- Seals a motor's power lead where it leaves a plastic hood, to IP55.
- Datum: the lead's axis.
- Lead: jacket 7 mm across.
- Hood: its front wall has a slot for the lead, 7.4 mm wide at the axis and open downward. Ribs behind stand 2.8 mm from that wall and leave 8.2 mm free between them. The roof is 4.2 mm above the axis, and the side walls are 18 mm apart.
- Below: a sponge gasket, its top 4.7 mm under the axis.
- A metal sleeve, 7.6 mm across, stands behind the bush on the lead and takes all pull.
- The bush is pushed onto the lead before fitting. Oil mist is likely.
- Quantity: 20,000 a year.

The bush has three leaks to close: round the jacket, through the open slot, and down to the gasket. It needs a soft material that bears oil, so I mould it in nitrile rubber.

The bore is 6.4 mm when free, and the 7 mm jacket stretches it by 9 %. The length is 3.2 mm. Between ribs and wall it is shortened to 2.8 mm, an eighth, which presses it flat against the wall round the slot. At 11 mm wide it overlaps the slot by about 1.7 mm on each side.

The height is 9.2 mm in a space of 8.9. It touches the roof and sinks slightly into the sponge, so the open end of the slot is closed too. Its corners are rounded by 1 mm. It carries no pull, so it needs no groove or flange.

CAD program (FreeCAD, mm):

```python
"""Power bush. Drawn free, with its bore along z: the jacket stretches it, and the hood squeezes it by an eighth and presses it into the gasket."""

import FreeCAD as App
import Part
from FreeCAD import Vector

HOOD_H = 10.4
HOOD_WALL = 1.5
POWER_H = 4.7
POWER_BUSH = (3.2, 11, 6.4)  # length, width and bore when free

length, width, bore = POWER_BUSH
low, high = -0.1 - POWER_H, HOOD_H - HOOD_WALL + 0.2 - POWER_H
bush = Part.makeBox(width, high - low, length, Vector(-width / 2, low, 0))
bush = bush.makeFillet(1, [e for e in bush.Edges if e.BoundBox.ZLength > length / 2])
bush = bush.cut(Part.makeCylinder(bore / 2, length))

result = bush
Part.show(result)
```
